- Top plate of a short pedestal that carries a robot arm on an inspection table.
- Below: a mild steel tube, 88.9 mm outside with a 4 mm wall, upright and central, joined for good. Its inside must stay open to the air until the robot is mounted.
- Above: the robot's flat aluminium base, 149 mm across, with a flange 12 mm thick.
- Base pattern on a 132 mm circle: four M8 bolts at 39°, 129°, 219° and 309°, and two 8 mm dowels at 84° and 264°. The dowels stay in the pedestal when the robot is lifted off.
- M8 nuts go on from below and need room for a spanner.
- Design load: 354 N m of tilt, when someone forces the locked arm.
- Workshop air with splashes.
- 2,000 a year.

Tilt pulls hardest on a single bolt when two others lie on the tilting axis: 354 / (2 × 0.066) = 2.7 kN. That force acts 21.5 mm outside the tube. On a strip 43 mm wide, a plate of 9.53 mm sees about 90 MPa, well inside S235, which also welds readily to the tube.

The disc is laser-cut from 12 mm plate at 150 mm, just over the robot's base, with a 60 mm hole that vents the tube during welding and coating. Bolt and dowel holes wait until after welding, because heat moves the plate. On the mill the top is first faced flat for the robot's base, which brings the plate down to 9.53 mm; drilled and reamed in the same clamping, the holes are square to that face and true to each other.

The bolt holes are 8.5 mm, since the dowels do the locating. Dowel holes are 7.98 mm, so that the pins press in and stay. Between tube and nuts about 14 mm remain for weld and spanner. Powder coating follows, with the fitting faces masked.

The model, in CadQuery:

```python
"""Pedestal head."""

import math
import cadquery as cq

DOWEL_TIGHT = 0.02
CLEAR = {2: 2.2, 2.5: 2.7, 3: 3.4, 4: 4.5, 6: 6.6, 8: 8.5}
PEDESTAL_PLATE, PEDESTAL_D, PEDESTAL_VENT = 9.53, 150, 60
BOLT_CIRCLE, BOLT_ANGLE = 132, 39
BASE_DOWEL, DOWEL_ANGLE = 8, 84


def polar(r, degrees):
    return (r * math.cos(math.radians(degrees)), r * math.sin(math.radians(degrees)))


def around(d, count, start=0):
    return [polar(d / 2, start + k * 360 / count) for k in range(count)]


def base_bolts():
    return around(BOLT_CIRCLE, 4, BOLT_ANGLE)


def base_dowels():
    return around(BOLT_CIRCLE, 2, DOWEL_ANGLE)


def pedestal_blank():
    return cq.Workplane("XY").circle(PEDESTAL_D / 2).circle(PEDESTAL_VENT / 2)


def make_pedestal_foot():
    return (
        pedestal_blank()
        .extrude(PEDESTAL_PLATE)
        .faces(">Z")
        .workplane(origin=(0, 0, PEDESTAL_PLATE))
        .pushPoints(base_bolts())
        .hole(CLEAR[8])
    )


plate = (
    make_pedestal_foot()
    .faces(">Z")
    .workplane(origin=(0, 0, PEDESTAL_PLATE))
    .pushPoints(base_dowels())
    .hole(BASE_DOWEL - DOWEL_TIGHT)
)

result = plate
```
